- Carries three conduit holders beside a robot's arm, where hoses and cables loop across it.
- Datum: midway between two M8 threads in a flat pad on the arm; x forward, y out from the arm, z up. The threads are at x ±46.
- The pad reaches out to y 22. A wall rises along it at y −27. Behind x −68 the arm's flank stands out to about y 17 at this height.
- Holder 1 stands over the pad, and its two M8 screws are the ones that go into the arm. The holders are PA6, and the screws' heads bear on them.
- Holder 2 needs M8 threads at x ±46, y 91; holder 3 needs M6 threads at x −136 and −74, y 75.
- The conduits run along y, up to 64 mm above the holders' feet.
- Allow 300 N of pull on a holder, in any direction, reversing with each move.
- Cables and hands pass its edges. Weld dust and water. 1,000 a year.

The threads for holder 2 settle the thickness: an M8 screw wants about its own diameter of steel, so the plate is 8 mm S235. The holders then screw straight into it, with no nuts to reach from below.

Strength follows. The plate hangs free from y 22, and holder 2 pulls 69 mm further out. With the conduit 64 mm up, 300 N gives at worst 300 x √(69² + 64²) = 28 Nm, or 22 MPa on a section of 118 x 8 mm. Holder 3 hangs from the same section, 53 mm out. With both conduits 64 mm up and pulling together, the section bends under 300 x √(122² + 128²) = 53 Nm, or 42 MPa, which is under a fifth of the yield of S235.

Laser cutting suits a flat outline with a step in it. The main part lies on the pad, 3 mm from the wall. A leg goes back to x −149 for holder 3, and its inner edge is set out to y 38, so it passes the arm's flank with about 20 mm to spare.

Two 9 mm holes let the screws of holder 1 pass into the arm. That pair alone wouldn't hold the shelf for long. A pull of 300 N along x on holder 2 would load each screw sideways with √(150² + 297²) = 333 N. At a friction of 0.15 that takes 2.2 kN of clamp, or 32 MPa on the PA6 under an M8 head, and the plastic creeps until the clamp is lost. So the shelf has two countersunk M8 x 20 screws of its own at x ±25, y 0. They go in before holder 1, lie flush under its foot and bear on steel. Their countersinks and the two 9 mm holes leave 63 mm of the plate's width at y 0. When both conduits pull up and toward the arm, the plate bends there under 300 x √(166² + 128²) = 63 Nm, or at most 94 MPa, which is two fifths of the yield.

Holders 2 and 3 stand 91 and 129 mm from the middle of this pair. Pulling together, they twist the shelf with up to 300 x (91 + 129) = 66 Nm. Over 50 mm that is 1,320 N, and with half of the 600 N itself at most 1.6 kN on each screw. That takes 11 kN of clamp, so the screws are class 10.9, tightened to 17 kN. The pad needs two more M8 threads, 16 mm deep, to take them, with bosses behind them like those of the first pair. These are asked of the arm's designer.

The two holes are countersunk, and the four for holders 2 and 3 tapped, in a jig. The plate is tumbled before painting, so that no sharp edge meets a cable.

The model, in CadQuery:

```python
"""Clamp shelf. The brief's datum lies at x 345, y -90, z 0 here, on the plate's underside; out from the arm is -Y."""

import cadquery as cq

CLEAR = {8: 9}
TOOL_CLAMP = dict(screw=8, holes=(-46, 46))
CABLE_CLAMP = dict(screw=6, holes=(-31, 31))
ARM_TOOL_CLAMPS = [(345, y) for y in (-181, -90)]
ARM_CABLE_CLAMP = (240, -165)


def clamp_holes(clamp, place):
    return [(place[0] + x, place[1]) for x in clamp["holes"]]


SHELF_T = 8
# Corners (u, v, radius)
SHELF = [(404, -66, 6), (286, -66, 6), (286, -128, 10), (196, -128, 8), (196, -192, 8), (280, -206, 20), (404, -206, 8)]
# The shelf's own M8 screws lie flush under holder 1, in 90 degree countersinks
SINK_DEPTH = 4.65

plate = cq.Workplane("XY").polyline([(u, v) for u, v, r in SHELF]).close().extrude(SHELF_T)
for u, v, r in SHELF:
    plate = plate.edges("|Z").edges(cq.selectors.NearestToPointSelector((u, v, SHELF_T / 2))).fillet(r)

result = (
    plate.faces(">Z").workplane(origin=(0, 0, 0))
    .pushPoints(clamp_holes(TOOL_CLAMP, ARM_TOOL_CLAMPS[1]))
    .hole(CLEAR[8])
    .pushPoints(clamp_holes(TOOL_CLAMP, ARM_TOOL_CLAMPS[0]))
    .hole(TOOL_CLAMP["screw"])
    .pushPoints(clamp_holes(CABLE_CLAMP, ARM_CABLE_CLAMP))
    .hole(CABLE_CLAMP["screw"])
    .pushPoints([(345 + x, -90) for x in (-25, 25)])
    .cskHole(CLEAR[8], CLEAR[8] + 2 * SINK_DEPTH, 90)
)
```
